This closes the rear of a clear box through which a toy car's propeller draws air. It also carries the motor's foam mount.

The box is a PET tube, 66.6 mm outside, and the cap is never taken off it. It may cover 8 mm of the tube, and its face lies 1 mm beyond the tube's end.

The foam mount is taped flat on that face with tape 0.1 mm thick. It is a ring 70 mm across with a 37 mm hub and four 8 mm spokes on the diagonals. Its windows end at 55 mm, and the air must pass through them unhindered. The motor is 20 mm round with two flats 15 mm apart, above and below. It arrives from inside the box and must stand centred and level before the foam is pushed over it from behind.

Motor and propeller weigh about 20 g, and thrust is about 0.1 N. Clear material is wanted; yearly need 50,000.

Tape 0.1 mm thick only holds on a flat face, so this cap's floor has no step or dish. It is flat almost out to the rim, where a 1 mm radius begins.

The floor repeats the foam's pattern: hub, four diagonal spokes and four windows between 37 and 55 mm. Every spoke then has sheet behind it for its tape, about 800 mm² of bond in all with the rim, and no edge stands in the air's way.

In the hub is a flat-sided hole with 0.4 mm of play on the motor, 20.4 by 15.4 mm. It centres the motor and sets its angle, so the foam follows the motor and needs no jig.

I thermoform the cap from PET at 0.5 mm and trim all openings afterwards. The skirt is 9 mm deep and drafted by 1°, which leaves a glue gap of 0.06 to 0.2 mm on the tube.

The model, in CadQuery:

```python
"""Rear cap."""

from math import radians, sqrt, tan
import cadquery as cq

DRAFT = 1
DRUM_D = 68
CAP_H = 9
CAP_ROUND = 1
CAP_WALL = 0.5
MOTOR_HOLE_PLAY = 0.4  # the rear cap's flat floor repeats the ring's spokes, and its hole pilots the motor
RING_D, RING_IN_D, RING_HUB_D, RING_SPOKE_W, RING_SPOKE_TURN = 70, 55, 37, 8, 45
CAN_D = 20
CAN_FLATS = 15


def slope(angle):
    return tan(radians(angle))


def cap_body(inset):
    """The solid shape of a box cap, inset from its outside. Origin: the middle of its mouth."""
    r, top = DRUM_D / 2 - inset, CAP_H - inset
    return (
        cq.Workplane("XZ")
        .polyline([(0, 0), (r, 0), (r - top * slope(DRAFT), top), (0, top)])
        .close()
        .revolve(360, (0, 0, 0), (0, 1, 0))
        .faces(">Z")
        .edges()
        .fillet(CAP_ROUND - inset)
    )


def can_section(inset=0):
    """The flat-sided outline of a 130 motor."""
    r, y = CAN_D / 2 - inset, CAN_FLATS / 2 - inset
    x = sqrt(r**2 - y**2)
    return (
        cq.Workplane("XY")
        .moveTo(-x, -y)
        .lineTo(x, -y)
        .threePointArc((r, 0), (x, y))
        .lineTo(-x, y)
        .threePointArc((-r, 0), (-x, -y))
        .close()
    )


def ring_windows():
    return (
        cq.Workplane("XY")
        .circle(RING_IN_D / 2)
        .circle(RING_HUB_D / 2)
        .extrude(CAP_H)
        .cut(cq.Workplane("XY").box(RING_D, RING_SPOKE_W, 3 * CAP_H))
        .cut(cq.Workplane("XY").box(RING_SPOKE_W, RING_D, 3 * CAP_H))
        .edges("|Z")
        .fillet(0.5)
        .rotate((0, 0, 0), (0, 0, 1), RING_SPOKE_TURN)
    )


# The ring's four windows, and the hole that the motor passes.
windows = ring_windows()
hole = can_section(-MOTOR_HOLE_PLAY / 2).extrude(CAP_H)

outside, inside = cap_body(0), cap_body(CAP_WALL)
result = outside.cut(inside).cut(windows).cut(hole)
```
